- Upper half of a clamp that holds a cylindrical battery housing in an underwater vehicle. Two share the housing; 480 a year.
- Datum: the housing's axis. The housing is 86 mm outside, with an anodised surface that must not be scratched.
- A rubber strip, 15 mm wide and 1 mm thick, lies between.
- The lower half has M4 threads 57 mm to each side, and its top face lies 0.5 mm below the axis.
- M4 × 20 cap screws, heads 7 mm across, go in from above.
- Another housing passes 62 mm above the axis.
- Load: the 3.2 kg housing under a 5 g knock, 80 N per strap. Floods with sea water.

An arch with two flat ears has the same profile through its whole width, so it is laser-cut from 15 mm aluminium plate. Only the two 4.5 mm screw holes are drilled, across the cut. Anodising protects it from the sea.

The inside radius is 44 mm: the housing's 43 plus the rubber. The ears stop 0.5 mm above the axis, which leaves 1 mm to the lower half. The screws can then squeeze the rubber before metal meets metal, and the housing cannot slide.

The arch is 7 mm thick and tops out at 51 mm, 11 mm below the housing above. Ears 10.5 mm thick carry 40 N each from the knock at a lever of about 7 mm, under 2 MPa. The screws pull far harder: at 1 N m each draws about 1 / (0.2 × 0.004) = 1250 N, and as the gap stays open over the rubber, ear and arch carry that in bending. It makes 1250 × 7 / 276 = 32 MPa in the ear. Where the arch leaves its radius, the lever is 11.3 mm and the section 7 × 15 mm: 1250 × 11.3 / 122.5 = 115 MPa, with the direct pull about 130. 6061-T6 yields at 240 MPa, so the screws set the size, and they are tightened to no more than 1 N m. A 4 mm radius joins ear and arch and ends 0.6 mm short of the screw head.

The part in build123d (millimetres):

```python
"""Battery strap."""

from collections import namedtuple
from build123d import *

SIDES = (1, -1)  # port, starboard
CLEAR = {2: 2.4, 2.5: 2.9, 3: 3.4, 4: 4.5, 5: 5.5, 6: 6.6, 10: 10.2, 24: 24.2}  # clearance holes
PLATE = 10
DECK_Z = 175
DECK_TOP = DECK_Z + PLATE
Housing = namedtuple("Housing", "y z od bore length rim pcd throat nut_room face_seal cap clamp_y")
UPPER = Housing(y=0, z=196, od=110, bore=100, length=300, rim=122, pcd=114, throat=82, nut_room=89, face_seal=94, cap=10, clamp_y=132)
LOWER = Housing(y=9, z=79, od=86, bore=76, length=240, rim=95, pcd=87, throat=56, nut_room=63, face_seal=68, cap=8, clamp_y=44)
CLAMP_W, CLAMP_WALL, LINER_T, CLAMP_GAP, CLAMP_R = 15, 7, 1, 0.5, 4
STRAP_HOLE_X = 57
EAR_OUT = 7
EAR_T = UPPER.z - DECK_TOP


def facing(at, way, x=None):
    """The place of a piece whose z points along way."""
    return Location(Plane(origin=at, z_dir=way, x_dir=x))


def strap_plan(h, hole_x):
    """Half a ring with an ear at each side; y = 0 is the tube's axis."""
    seat = h.od / 2 + LINER_T
    with BuildSketch() as plan:
        Circle(seat + CLAMP_WALL)
        Rectangle(2 * (hole_x + EAR_OUT), 2 * EAR_T)
        fillet([v for v in plan.vertices() if abs(v.Y - EAR_T) < 0.01 and abs(v.X) < hole_x], CLAMP_R)
        Circle(seat, mode=Mode.SUBTRACT)
        split(bisect_by=Plane.XZ.offset(-CLAMP_GAP), keep=Keep.BOTTOM)
    return plan.sketch


h = LOWER
hole_x = STRAP_HOLE_X

with BuildPart() as body:
    extrude(strap_plan(h, hole_x), CLAMP_W / 2, both=True)
    with Locations(*[facing((s * hole_x, 0, 0), (0, 1, 0)) for s in SIDES]):
        Cylinder(CLEAR[4] / 2, 2 * EAR_T, mode=Mode.SUBTRACT)

result = body.part
```
